Eight upright battery cells, each 173 mm wide, 45 mm thick and 125 mm high, stand face to face at a pitch of 48 mm, set by the bars that join their poles. Between every two cells a part must hold that pitch, insulate them, let air rise, and give a little as their faces swell; the cells' upright edges stay stiff. It also keeps the cells in line sideways. On each flank a 0.5 mm insulating film lies under tight metal straps, whose inside is 2 mm out from the cells, and the film needs something to stand on. The stack is pressed with about 1.5 kN and may reach 65 °C. A plate lies on top of the cells. At seven to a module and sixteen modules a cabinet, 336,000 are needed a year.

The gap is 48 - 45 = 3 mm, and it has two jobs. Near the stiff edges, two posts on each side, 1 mm wide and 3 mm deep, fix the pitch. If they took all of the 1.5 kN, they would see 1500 / (4 × 1 × 122.8) = 3 MPa. Creep at 65 °C is to be tested.

Between them runs a 1 mm web in five waves of 32 mm pitch. It touches the cells only at its crests, leaves upright air ways on both sides, and flexes as the faces swell.

A lip 1.5 mm thick and 14 mm wide reaches 5.5 mm over each neighbouring cell's flank and keeps the two in line. With the film it fills the 2 mm to the straps. A small ledge at its foot carries the film. The height of 123 mm stays below the plate.

Injection moulding forms all this in one shot. Flame-retardant polypropylene insulates and bends without cracking.

CAD program (CadQuery, mm):

```python
"""Cell spacer. Posts between the cells' stiff edges fix the pitch; the web's waves are air ways, and give as the cells' faces swell."""

import math

import cadquery as cq

DRAFT, ROOT_R = 1, 0.8  # of mouldings: walls, ribs and bosses
CELL_W = 173
CELL_H = 125
SPACER_T, SPACER_H, SPACER_WEB = 3, CELL_H - 2, 1
SPACER_LIP = 1.5
SPACER_LIP_W = 14
SPACER_LEDGE = 1.5
WAVES, WAVE_PITCH, WAVE_CREST, SPACER_POSTS_X = 5, 32, 4, (80.5, 84)


def level(z):
    """Sketch in x, y; a positive amount goes up."""
    return cq.Workplane("XY", origin=(0, 0, z))


def both(a):
    return (-a, a)


def spaced(count, pitch, middle=0):
    return [middle + (i - (count - 1) / 2) * pitch for i in range(count)]


def spacer_lip(inset):
    """The lip's outline in x, z, with all its sides moved in by `inset`."""
    x0, x1, x2 = CELL_W / 2 + inset, CELL_W / 2 + SPACER_LIP - inset, CELL_W / 2 + 2 * SPACER_LIP - inset
    z0, z1, z2 = inset, SPACER_LEDGE - inset, h - inset
    return [(x0, z0), (x2, z0), (x2, z1), (x1, z1), (x1, z2), (x0, z2)]


def spacer_wave(shift):
    """The middle of a spacer's corrugated web, seen from above and moved back by `shift`."""
    swing, crests = (SPACER_T - SPACER_WEB) / 2, spaced(2 * WAVES + 1, WAVE_PITCH / 2)
    return [(x + dx, shift + swing * (-1) ** i) for i, x in enumerate(crests) for dx in both(WAVE_CREST / 2)]


h = SPACER_H - 0.5

# keeps the cells in line, and takes a side film
lip = (
    cq.Workplane("XZ")
    .polyline(spacer_lip(0))
    .close()
    .workplane(offset=SPACER_LIP_W / 2)
    .polyline(spacer_lip(SPACER_LIP_W / 2 * math.tan(math.radians(DRAFT))))
    .close()
    .loft()
    .mirror("XZ", union=True)
)

x0, x1 = SPACER_POSTS_X[0], (CELL_W + SPACER_LIP) / 2
rib = level(0.2).moveTo((x0 + x1) / 2, 0).rect(x1 - x0, SPACER_WEB).extrude(SPACER_H - 0.2)

posts = (
    level(0.2)
    .pushPoints([(x, 0) for x in SPACER_POSTS_X])
    .rect(SPACER_WEB, SPACER_T)
    .extrude(SPACER_H - 0.2)
)

web = (
    level(0.2)
    .polyline(spacer_wave(-SPACER_WEB / 2) + spacer_wave(SPACER_WEB / 2)[::-1])
    .close()
    .extrude(SPACER_H - 0.2)
)

result = (
    lip.union(rib)
    .edges()
    .filter(lambda e: abs(abs(e.Center().y) - SPACER_WEB / 2) < 0.01 and h / 2 < e.Length() < h)
    .fillet(ROOT_R / 2)
    .union(posts)
    .mirror("YZ", union=True)
    .union(web)
)
```
